This part crosses a racing drone's nose, joins two upright 2 mm side plates and gives the outer skin something to screw to. The plates' inner faces must stand 42 mm apart. The part has to keep them from closing in; their tabs in the frame and the screws of a camera between them keep them from spreading. The skin's inner faces are 29.3 mm each side of the middle, and nothing may press on them from inside. An M3 x 8 screw enters each end on the part's axis, after passing a 1.9 mm high sleeve in the skin. The part must not turn while either screw is driven. A camera that swings ahead of it leaves a space 9.5 mm across round the axis. Crashes tug at the skin. One goes into each of 600 aircraft a year.

It is spacer, key and nut in one, so I turn it from 6061-T6 bar, 7 mm in diameter and 58.4 mm long. Each end stops 0.1 mm short of the skin.

A flat is milled on each end, 2.5 mm from the axis and 8.2 mm long. It keys the bar in a D-shaped hole in the side plate. The two flats end 42 mm apart, and the 1 mm steps there stop the plates from closing in, without separate collars. Both flats face the same way, so one milling set-up cuts them.

The screws reach 6.1 mm past their sleeves. The M3 threads are 8 mm deep in holes drilled 10 mm, so no screw bottoms before it clamps. At 7 mm diameter, 1 mm of metal is left between thread and flat. The edges are broken by 0.2 mm, and the bar is tumbled and anodised.

The part in CadQuery (millimetres):

```python
"""Nose bridge. Reaches through the side plates (cheeks) to take the skin's screws. The flat at each end keys it in a plate, and the flats' ends keep the two from closing in.
Here it stands along z with one end at z = 0, so the aircraft's middle is at z = 29.2. The flats face +y, which is up in the aircraft."""

import cadquery as cq

WALL = 1
SKIN_PLAY = 0.1  # each skin stands off the frame by this much, so that no screw squeezes it
FLANK_SEAT_X = 30.3
EDGE_BREAK = 0.2
CHEEK_X = 21
BRIDGE_D, BRIDGE_FLAT, BRIDGE_THREAD, BRIDGE_DRILL = 7, 2.5, 8, 10

BRIDGE_HALF = FLANK_SEAT_X - WALL - SKIN_PLAY

half = (
    cq.Workplane("XY")
    .circle(BRIDGE_D / 2)
    .extrude(BRIDGE_HALF)
    .edges("<Z")
    .chamfer(EDGE_BREAK)
    .copyWorkplane(cq.Workplane("XY"))
    .circle(3 / 2)
    .cutBlind(BRIDGE_THREAD)
    .moveTo(0, 0)
    .circle(2.5 / 2)
    .cutBlind(BRIDGE_DRILL)
    .moveTo(0, BRIDGE_FLAT + BRIDGE_D / 2)
    .rect(BRIDGE_D, BRIDGE_D)
    .cutBlind(BRIDGE_HALF - CHEEK_X)
)
bridge = half.mirror("XY", (0, 0, BRIDGE_HALF), union=True)

result = bridge
```
